This piece links a clamp hook to the end of a banner bar's tube, and 600 are needed a year. The datum is the hook's flat end face, 25.4 mm square, with a central hole 10 mm across and 10 mm deep; the hook grips its support 45 mm behind that face and stays on this piece for good. The tube starts 120.1 mm in front of the face. It is 25.4 mm outside, with a bore of 19.5 mm for its first 67 mm and 19.05 mm after that, and an M6 x 16 button head screw enters it 50.8 mm from its end. The tube comes off after every show. If somebody steps on the bar, each hook carries 400 N across the bar's axis.

One end is permanent and the other comes apart, so I weld the first and make the second a screwed pin. Both are turned on one length of 1 in 6061-T6 bar, which saves a joint between them.

At the hook, a 9.8 mm pilot, 8 mm long, centres the piece in the 10 mm hole. A 2 mm bevel round the bar's edge makes room for the weld. The step gives 400 x 45 = 18 Nm there, about 23 MPa in a 2 mm ring of weld.

The body keeps its full diameter for 120.1 mm and ends in a shoulder for the tube. The nose beyond is 19.3 mm in diameter and 76.2 mm long, with a 12 mm taper. At the shoulder it sees 400 x 165 = 66 Nm, or 94 MPa, so it stays solid. An M6 hole is tapped across it, 50.8 mm from the shoulder.

The part in CadQuery (millimetres):

```python
"""Extension."""

import cadquery as cq

INCH = 25.4
CELL = 6 * INCH
CHORD_D = INCH
CHORD_R = CHORD_D / 2
SPIGOT_IN = 3 * INCH  # into the tube
TAPER_L, TAPER_IN = 12, 2.5  # the tip of a nose
LEAD_IN = 1
SCREW_AT = 2 * INCH  # from the seam
SCREW_D = 6
BRACE_NOSE_D = 19.3
PILOT_D = 9.8
PILOT_L = 8
WELD_BEVEL = 2
HOOK_L = 45
EXTENSION_L = CELL + CHORD_R - HOOK_L


def nose(d):
    """The pin that slides into a tube, from the seam at z = 0: a tapered tip and a tapped cross hole."""
    pin = (
        cq.Workplane("XZ")
        .polyline(
            [
                (0, 0),
                (d / 2, 0),
                (d / 2, SPIGOT_IN - TAPER_L),
                (d / 2 - TAPER_IN, SPIGOT_IN),
                (0, SPIGOT_IN),
            ]
        )
        .close()
        .revolve(360, (0, 0), (0, 1))
    )
    screw = (
        cq.Workplane("YZ", origin=(0, 0, SCREW_AT))
        .circle(SCREW_D / 2)
        .extrude(CHORD_D / 2, both=True)
    )
    return pin.cut(screw)


def hook_stem(length):
    """1 in bar with a pilot and a bevel for the weld; z = 0 is the face that bears on the hook."""
    bar = (
        cq.Workplane("XY")
        .circle(CHORD_R)
        .extrude(length)
        .faces("<Z")
        .edges()
        .chamfer(WELD_BEVEL)
    )
    pilot = (
        cq.Workplane("XY")
        .circle(PILOT_D / 2)
        .extrude(-PILOT_L)
        .faces("<Z")
        .edges()
        .chamfer(LEAD_IN)
    )
    return bar.union(pilot)


result = hook_stem(EXTENSION_L).union(
    nose(BRACE_NOSE_D).translate((0, 0, EXTENSION_L))
)
```
